- Brings 100 A from the supply terminal to the fixed contact of one breaker pole, and helps to throw the contact open in a fault of up to 65 kA.
- Datum: the case's line end and the panel behind it.
- Terminal: M6 cable lugs or bars on a face 26 off the panel, bolt 9.7 in from the end, with a nut underneath.
- Fixed tip: 6 x 7, centred 34 in, on a face 20.5 off the panel.
- Moving arm: pivots 61 in. Closed, it lies 23.5 to 29.5 off the panel and carries its current away from the line end.
- Steel arc plates stand over the tip and reach to 24 in; the arc must run towards them.
- Pole housing: room 13.5 wide.
- The terminal may warm by 50 K at most in 40 °C air.
- Make 300,000 a year.

The current should reach the tip flowing against the current in the arm, because opposed currents push apart. So the strip drops from the terminal, runs under the tip, folds back and arrives from the pivot's side. The upper run lies 7.5 from the arm, centre to centre, and the lower one 18.3. The lower run attracts the arm. Between long runs that would be only 7.5 / 18.3 = 0.4 of the push, but these are short. Summed along their lengths as thin wires, the lower run pulls with 0.56 of the upper run's push and the drop from the terminal with 0.41, while the riser at the fold adds 0.18 to the push. That leaves about 0.2 at best. A strip straight in from the terminal would pull with 0.55, so the fold is still worth its copper.

I stamp and bend it from 3 x 13 copper in a progressive die. That is 39 mm², or 2.6 A/mm². From bolt to tip it loses about 100² x 0.0175 x 0.061 / 39 = 0.27 W, so it adds little to the terminal's heat.

The inner bend radius is 2.4, or 0.8 of the thickness. The fold's bend ends 0.6 before the tip, which therefore sits on flat metal. Past the tip the strip runs on for 4.5 mm, and the arc can travel along it under the plates.

The terminal hole is 6.4 for the M6 bolt.

CAD program (build123d, mm):

```python
"""Line conductor. X runs across the pole and Z up from the panel; Y runs towards the case's line end, which lies at Y = 130."""

from build123d import *

CUT = Mode.SUBTRACT
DRAFT = 0.6
LENGTH = 130
TERMINAL_Y = 9.7
PAD_Z = 26
ROTOR = Vector(69, 22)
FIXED_TIP = Vector(6, 7, 1.5)
LINE_T = 3
LINE_W = 13
LINE_R = 2.4
LINE_LOW = 8.2
LINE_TOP, LINE_PAD, LOOP_Y, RUNNER_END = ROTOR.Y - FIXED_TIP.Z - LINE_T / 2, PAD_Z - LINE_T / 2, (88, 108.8), 104
LINE_PATH = [(RUNNER_END, LINE_TOP), (LOOP_Y[0], LINE_TOP), *[(y, LINE_LOW) for y in LOOP_Y], (LOOP_Y[1], LINE_PAD), (128, LINE_PAD)]


def drafted(sketch, amount, mode=Mode.ADD, taper=DRAFT):
    """Extrudes a sketch with draft, so that it narrows as it goes."""
    prisms = []
    for face in sketch.faces():
        way = face.normal_at() * amount
        prism = Solid.extrude(face, way)
        flanks = [f for f in prism.faces() if abs(f.normal_at().dot(way)) < 0.001]
        prisms.append(prism.draft(flanks, Plane(face.center(), z_dir=way), taper) if taper else prism)
    add(Part(prisms) if mode == Mode.INTERSECT else prisms, mode=mode)


def posts(d, places, zs, mode=Mode.ADD, taper=DRAFT):
    """Drafted bosses or holes that narrow from the first height to the second."""
    with BuildSketch(Plane.XY.offset(zs[0]), mode=Mode.PRIVATE) as plan:
        discs(d, *places, mode=Mode.ADD)
    drafted(plan.sketch, zs[1] - zs[0], mode, taper)


def discs(d, *places, mode=CUT):
    with Locations(*places):
        Circle(d / 2, mode=mode)


def strip(path, t, r):
    """Sketches the section of a bent strip from its middle line."""
    with BuildLine(mode=Mode.PRIVATE) as middle:
        FilletPolyline(*path, radius=r + t / 2)
    trace(middle.line, t)


with BuildPart() as conductor:
    with BuildSketch(Plane.YZ):
        strip(LINE_PATH, LINE_T, LINE_R)
    extrude(amount=LINE_W / 2, both=True)
    posts(6.4, [(0, LENGTH - TERMINAL_Y)], (0, PAD_Z), CUT, 0)  # hole for the terminal's M6 bolt

result = conductor.part
```
